- Covers the encoder on the rear of a robot's large servo motors.
- Datum: the tops of four stand-offs on the motor's end face, heights upward. They are 2 mm high, Ø8, with M4 threads, on Ø155, toward every second flat.
- End face: an octagon 170 mm across flats. A soft gasket, 3 mm thick, lies on it.
- Encoder: Ø58 in the middle, up to 32 mm.
- Signal socket: a Ø15 post, 70 mm from the centre toward one of the other flats, ending at 30 mm. At 23 mm it carries an O-ring of 2 mm cord, Ø16 outside. A plug is screwed on above.
- Coolant splashes, IP54; flame-retardant.
- Must come off for service.
- 6,000 a year.

At 6,000 a year a mould pays, and it forms wells, dome and seal collar in one shot. The material is unfilled PBT V0, which is flame-retardant and withstands the oils and amines in coolant. PC-ABS V0 is tough and flame-retardant, but where it is under stress, as it would be under the screws' heads, they can crack it. PBT shrinks by 1.5 to 2%, about three times as much as PC-ABS, or by some 3 mm over the cap's 170 mm. The mould is cut larger by the shrinkage of the grade that is bought; the model below has the cap's finished size. The wall is 3 mm, a little more round the wells, and the skirt has 2° of draft.

The skirt follows the motor's octagon. The screws' wells come down on the stand-offs, so the gasket is squeezed from 3 to 2 mm and no further. The screws are turned to 0.5 Nm only: that puts about 625 N on some 20 mm² of plastic under each head, or about 30 MPa, and at 1 Nm the plastic would yield. The screws sit in wells with a 3 mm floor, and an M4 × 10 still gets 7 mm of thread.

Over the encoder rises a dome, Ø80 at its foot and 50 mm high. A block 28 mm high surrounds the socket, whose post stands 2 mm out of it for the plug. Inside the block hangs a collar, about Ø15.2 where the O-ring sits, which squeezes the cord by a fifth. Its mouth opens to Ø16.8, so the O-ring slides in without being cut when the cap is pushed on.

The model, in CadQuery:

```python
"""Large cap, of unfilled PBT V0, at its finished size: the allowance for shrinkage is the mould's."""

import math
import cadquery as cq

CLEARANCE = 4.5  # for M4
DRAFT = 2


def polar(radius, angle):
    return radius * math.cos(math.radians(angle)), radius * math.sin(math.radians(angle))


def bolt_circle(d, count):
    return [polar(d / 2, (k + 0.5) * 360 / count) for k in range(count)]


def octagon(flats, r, height):
    """A drafted octagonal prism with rounded corners."""
    points = bolt_circle(flats / math.cos(math.pi / 8), 8)
    sketch = cq.Sketch().polygon(points + points[:1]).vertices().fillet(r)
    return cq.Workplane("XY").placeSketch(sketch).extrude(height, taper=DRAFT)


def slab(x0, x1, width, r, height):
    """A drafted block with rounded corners, symmetrical about the x axis."""
    sketch = cq.Sketch().rect(x1 - x0, width).vertices().fillet(r)
    return cq.Workplane("XY", origin=((x0 + x1) / 2, 0, 0)).placeSketch(sketch).extrude(height, taper=DRAFT)


def turned(profile, x=0, y=0):
    """Revolves a profile in (radius, height) about a vertical axis."""
    return (
        cq.Workplane("XZ")
        .polyline(profile)
        .close()
        .revolve(360, (0, 0, 0), (0, 1, 0))
        .translate((x, y, 0))
    )


FLATS, DOME = 170, 80
CAP_H, PLINTH_H, BLOCK_H, DOME_H, CAP_WALL = 16, 21, 28, 50, 3
CAP_WELL = [(0, CAP_WALL), (4, CAP_WALL), (4.3, CAP_H), (0, CAP_H)]
SOCKET_POST = 15
SOCKET_X = FLATS / 2 - 15
COLLAR_H = 11

cap_holes = bolt_circle(FLATS - 15, 4)


def cap_form(inset=0):
    """The outside of an encoder cap, or the room in it."""
    r = DOME / 2 - inset
    base = octagon(FLATS - 2 * inset, 9 - inset, CAP_H - inset).faces(">Z").edges().fillet(4 - inset)
    plinth = slab(-r - 4, r + 4, 2 * r + 8, 20 - inset, PLINTH_H - inset)  # plinth of the dome
    shoulder = slab(-r + 3, r + 2, 0.75 * DOME - 2 * inset, 12 - inset, DOME_H - 16 - inset)
    block = slab(0, FLATS / 2 - 2 - inset, 40 - 2 * inset, 5 - inset, BLOCK_H - inset)  # block round the socket
    dome = (
        turned([(0, 0), (r, 0), (r - 4, DOME_H - inset), (0, DOME_H - inset)])
        .faces(">Z")
        .edges()
        .fillet(7 - inset)
    )
    return base.union(plinth).union(shoulder).union(block).union(dome)


def cap_room():
    """The inside of a cap: bosses round the screws' wells, and the socket's collar with its lead-in."""
    r, mouth = SOCKET_POST / 2 + 0.1, BLOCK_H - COLLAR_H
    room = cap_form(CAP_WALL)
    for x, y in cap_holes:
        room = room.cut(turned([(0, 0), (7.5, 0), (8, CAP_H), (0, CAP_H)], x, y))
    collar = turned([(0, mouth), (r + 3.2, mouth), (r + 3.6, BLOCK_H), (0, BLOCK_H)], SOCKET_X)
    socket = turned(
        [(0, mouth), (r + 0.8, mouth), (r + 0.05, mouth + 2.5), (r - 0.05, BLOCK_H), (0, BLOCK_H)], SOCKET_X
    )
    return room.cut(collar).union(socket)


cap = cap_form().cut(cap_room())
for x, y in cap_holes:
    cap = cap.cut(turned(CAP_WELL, x, y))
cap = cap.cut(cq.Workplane("XY").pushPoints(cap_holes).circle(CLEARANCE / 2).extrude(CAP_H))

result = cap
```
